A video camera hangs between two upright cheeks in a quadcopter's nose; this is the cheek, used on both sides. x runs forward, heights from the floor plate's top face, in mm.

- Floor 2.5 thick and roof 2 thick are held 28 apart by standoffs on the cheek's own line, at x 29.6 and 69.7, 5.4 across corners.
- Slots 2.1 wide: 5.2 long at x 61.8 in floor and roof, 5.8 long at x 37.1 in the roof.
- The camera turns on an M2 screw at x 54, height 16.7. A second M2 screw, 6 below it when level, moves forward as the camera tilts up to at least 40°.
- A soft liner's two pegs, 4.2 across, press in at x 48.4 and 59.2, height 21.
- The aim must survive vibration.
- 10,000 a year.

To keep its aim, the cheek has to be clamped, not just located. I make it 28.05 mm high, 0.05 more than the standoffs, so the roof's screws nip it. Routing has to hold that small excess, which needs a trial.

It is phenolic laminate, 2 mm thick, and the same piece fits either side. At 34.1 mm long it fits between the standoffs' corners with 0.3 mm at each end.

Tabs 5.1 and 5.7 mm long enter the slots and end flush with the outer faces. A 1.6 mm relief on each side of a tab lets the shoulders seat squarely in spite of the round cutter.

The pivot hole is a short upright slot, 2.2 by 2.8 mm, which allows for differences between cameras. Under it, a curved slot of 6 mm radius sweeps 45°. Two 4 mm holes grip the liner's pegs by 0.2 mm. Edges away from the shoulders and screws are cut back to save weight.

The model, in build123d:

```python
"""Camera plate, drawn lying flat: x runs forward, y is the height above the floor plate's top face, z the thickness."""

import math
from collections import namedtuple
from build123d import *

Hub = namedtuple("Hub", "x y r")
LOWER_T = 2.5
PLATE_T = 2
LONG_STANDOFF = 28
M2_CLEAR = 2.2
LEAD_IN = 0.3
FRONT_TAB, REAR_TAB = (61.8, 5.1), (37.1, 5.7)  # middle, length
RELIEF_D = 1.6
CAMERA_REAR, CAMERA_FRONT, CAMERA_NOTCH = 32.6, 66.7, 62.3
CAMERA_NIP = 0.05  # the shoulders stand above the standoffs, so that the top plate's screws clamp them
CAMERA_H = LONG_STANDOFF + CAMERA_NIP
ARCH = 4
CAMERA_EDGE = [
    (CAMERA_REAR, 0, 0), (40.2, 0, 0.5), (43.8, ARCH, 3), (51, ARCH, 5), (58, 0, 0), (CAMERA_FRONT, 0, 0.5),
    (CAMERA_FRONT, 6.5, 1.5), (CAMERA_NOTCH, 8.8, 1.5), (CAMERA_NOTCH, 18.8, 1.5), (CAMERA_FRONT, 21.2, 1.5),
    (CAMERA_FRONT, CAMERA_H, 0.5), (58, CAMERA_H, 0), (51, LONG_STANDOFF - ARCH, 5), (44.2, LONG_STANDOFF - ARCH, 3),
    (41.2, CAMERA_H, 0), (CAMERA_REAR, CAMERA_H, 0),
    (CAMERA_REAR, 20.6, 0.3), Hub(33.5, 19.7, -0.9), (33.9, 18.1, 0.3), (36, 17.8, 2), (38.7, 15.2, 2),
    (38.7, 10.8, 2), (36, 8.2, 2), (33.9, 7.9, 0.3), Hub(33.5, 6.3, -0.9), (CAMERA_REAR, 5.4, 0.3),
]
PIVOT, PIVOT_L = (54, 16.7), 2.8  # M2 camera screws: pivot, and a lock screw in the curved slot
TILT_R, TILT_SWEEP = 6, 45
PEGS, PEG_D = [(48.4, 21), (59.2, 21)], 4


def outline(nodes):
    """The face inside counter-clockwise nodes: straight runs, tangent to each hub and rounded at each corner."""
    centres = [Vector(x, y) for x, y, _ in nodes]
    wraps = [node.r if isinstance(node, Hub) else 0 for node in nodes]
    ways = []
    for i in range(len(nodes)):
        span = centres[i] - centres[i - 1]
        ways.append(span.normalized().rotate(Axis.Z, -math.degrees(math.asin((wraps[i] - wraps[i - 1]) / span.length))))
    bends = []
    for node, centre, wrap, come, go in zip(nodes, centres, wraps, ways, ways[1:] + ways[:1]):
        if wrap:
            ends = [centre + Vector(way.Y, -way.X) * wrap for way in (come, go)]
        else:
            trim = node[2] * math.tan(math.radians(come.get_angle(go)) / 2)
            ends = [centre - come * trim, centre + go * trim]
        bends.append((*ends, come))
    edges = []
    for (_, last, _), (start, end, come) in zip(bends[-1:] + bends, bends):
        assert (start - last).dot(come) > 0, f"the radii near {start} overlap"
        edges.append(Edge.make_line(last, start))
        if (end - start).length > 1e-6:
            edges.append(Edge.make_tangent_arc(start, come, end))
    return Face(Wire(edges))


def camera_holes(width):
    """The camera's pivot hole and the curved slot of its lock screw."""
    with BuildSketch(mode=Mode.PRIVATE) as holes:
        with Locations(PIVOT):
            SlotOverall(PIVOT_L, width, rotation=90)
        with BuildLine(mode=Mode.PRIVATE) as swing:
            CenterArc(PIVOT, TILT_R, -90, TILT_SWEEP)
        SlotArc(swing.wire(), width)
    return holes.sketch


tabs = [(FRONT_TAB, 0, -LOWER_T), (FRONT_TAB, CAMERA_H, PLATE_T - CAMERA_NIP), (REAR_TAB, CAMERA_H, PLATE_T - CAMERA_NIP)]
relief = RELIEF_D / 2 * math.sin(math.radians(45))
with BuildPart() as plate:
    with BuildSketch():
        add(outline(CAMERA_EDGE))
        for (x, length), shoulder, height in tabs:
            with Locations((x, shoulder)):
                RectangleRounded(length, 2 * abs(height), LEAD_IN)
            with Locations((x, shoulder + math.copysign(relief, height))), GridLocations(length + 2 * relief, 0, 2, 1):
                Circle(RELIEF_D / 2, mode=Mode.SUBTRACT)
        add(camera_holes(M2_CLEAR), mode=Mode.SUBTRACT)
    extrude(amount=PLATE_T)
    with Locations(*PEGS):
        Hole(PEG_D / 2)

result = plate.part
```
